This is the fixed half of the electromagnet that closes a 125 A contactor and holds it shut all day. The coil has 1,450 turns on 230 V, 50 Hz.

Measure from the centre of the core's back, which lies on a cushion in a pocket of 66.4 x 30.4 mm. The coil former lies 9 mm in front of that, with a 19.9 x 31.9 mm opening and cheeks 46 mm wide. The armature is E-shaped, 66 x 30 mm, with legs 9, 18 and 9 mm wide, and must stop at 20 mm.

Two copper shading rings, 1.5 mm thick with an eye of 5.2 x 32 mm, lie from 18 mm up, centred at x = ±30.5 mm. Their inner bars are upset into the core.

Springs push the halves apart with 171 N when shut. The pull mustn't vanish twice a cycle, and the armature must let go when the current stops. Expect about 116 °C, to be confirmed by test. 2,000 a year.

Alternating flux would heat a solid core with eddy currents, so this one is a 30 mm stack of M400-50A sheets, stamped to a single E outline and interlocked.

The 18 x 30 mm centre leg sets the flux density: 230 / (4.44 x 50 x 1,450 x 0.00054 m²) = 1.32 T. Each outer leg and the back carry half the flux and are 9 mm wide, half the centre leg. The 15 mm windows between the legs leave 1 mm beside the former's cheeks.

A slot across each outer pole takes the ring's inner bar, so that the ring encloses the outer 5 mm of the pole. The slot is 2 mm deep and widens from 1.7 to 2.2 mm, which locks the copper in once it is upset.

The centre leg ends 0.2 mm short. Only the outer legs meet the armature, and the remaining gap weakens the residual magnetism that would hold it. The pole faces are ground so that the magnet shuts quietly.

The part in OpenSCAD (millimetres):

```openscad
// Core. The fixed half of the magnet, slotted for the shading rings.
// z points to the armature; the core's back lies at z = 4, so heights here are 4 mm more than from the back.

$fn = 96;

CORE_W = 66;
STACK = 30;
CENTRE_LEG = 18;
OUTER_LEG = 9;
YOKE = 9;
CORE_Z = 4;
POLE_Z = 24;
RING_T = 1.5;
RING_X = CORE_W / 2 - 2.5;
RING_EYE = 5.2;
RING_SLOT = RING_T + 0.2;
RING_BAR = (RING_EYE + RING_T) / 2;
RING_DEPTH = 2;
DOVETAIL = 7;

eps = 0.01;
slot = RING_X - RING_BAR;

// Outline of one lamination, its back on y = 0.
module e_core(height) {
    window = (CORE_W - CENTRE_LEG) / 2 - OUTER_LEG;
    difference() {
        translate([-CORE_W / 2, 0])
            square([CORE_W, height]);
        for (side = [-1, 1])
            translate([side * (CENTRE_LEG + window) / 2 - window / 2, YOKE])
                square([window, height]);
    }
}

// Profile of a ring slot, its mouth on y = 0, wider at the bottom.
module ring_slot() {
    mouth = RING_SLOT / 2;
    bottom = mouth + RING_DEPTH * tan(DOVETAIL);
    polygon([
        [-bottom, -RING_DEPTH],
        [bottom, -RING_DEPTH],
        [mouth, 0],
        [mouth, eps],
        [-mouth, eps],
        [-mouth, 0]
    ]);
}

rotate([90, 0, 0])
    linear_extrude(height = STACK, center = true)
        difference() {
            translate([0, CORE_Z])
                e_core(POLE_Z - CORE_Z);
            for (x = [-slot, slot])
                translate([x, POLE_Z])
                    ring_slot();
            // residual gap: only the outer legs meet, so the armature lets go
            translate([-CENTRE_LEG / 2 - eps, POLE_Z - 0.2])
                square([CENTRE_LEG + 2 * eps, 0.2 + eps]);
        }
```
